- Holds the ball bearing at the free end of a robot vacuum's brush roller. It stands still, and comes out with the roller for cleaning.
- Datum: the middle of the bearing, on the roller axis; positive away from the roller.
- Bearing: 3 × 7 × 3; inner ring 4.3 outside, outer ring 4.7 inside.
- The roller's pin ends flush with the bearing. Its neck, 5.7 across, turns on the roller's side up to -2.1; its end disc, 24 across, turns at -6.
- The cap rests in a wall at 0 to 2.5, in a 13.1 wide notch. A stop stands at 4.35.
- In assembly the inner ring is pressed onto the pin, and the balls must not carry that force.
- About 8 N across the axis; hair and dust.
- 100,000 a year.

The cap is lifted out by hand again and again, so it is acetal: it slides out of its notch and hardly wears. The outside is a plain round, 13 mm at the roller's end and 12.8 at the other. It is 9 mm long, from -4.7 to 4.3, and so stays clear of the turning disc and just short of the stop.

The outer ring is pressed into a 6.92 mm seat, as long as the bearing, and meets a shoulder with a 5.6 mm hole. That shoulder touches only the outer ring.

On the roller's side a 7.6 mm bore surrounds the neck with about 1 mm all round. This sleeve covers the bearing, so hair has to find its way in past the neck.

The far end has a 4.6 mm hole. A mandrel reaches the 4.3 mm inner ring through it and presses it home, and the balls take no force.

The part in CadQuery (millimetres):

```python
"""Idle cap. Its end is open, so that a mandrel presses the inner ring onto the pin and the balls take no force.

z = 0 is the cap's end at the roller, and z points away from the roller; the middle of the bearing is at z = 4.7.
"""

import math
import cadquery as cq

DEEP_DRAFT = 0.6
TIGHT = 0.08
ROLLER_BEARING, IDLE_CAP, IDLE_SEAT_X = (3, 7, 3), (13, 68.3, 77.3), 73


def lean(height, draft=DEEP_DRAFT):
    """How far a drafted wall leans over a height."""
    return height * math.tan(math.radians(draft))


d, start, end = IDLE_CAP
height = end - start
shoulder = IDLE_SEAT_X + ROLLER_BEARING[2] / 2 - start
seat_start = shoulder - ROLLER_BEARING[2]

tip_r = (d - 0.2) / 2
seat_r = (ROLLER_BEARING[1] - TIGHT) / 2
entry_r = (ROLLER_BEARING[1] + 0.6) / 2

cap = (
    cq.Workplane("XZ")
    .polyline([
        (entry_r, 0),
        (tip_r + lean(height), 0),
        (tip_r, height),
        (4.6 / 2, height),
        (4.6 / 2, shoulder + 0.8),
        (5.6 / 2, shoulder + 0.8),
        (5.6 / 2, shoulder),
        (seat_r, shoulder),
        (seat_r, seat_start),
        (entry_r, seat_start),
    ])
    .close()
    .revolve(360, (0, 0), (0, 1))
)

result = cap
```
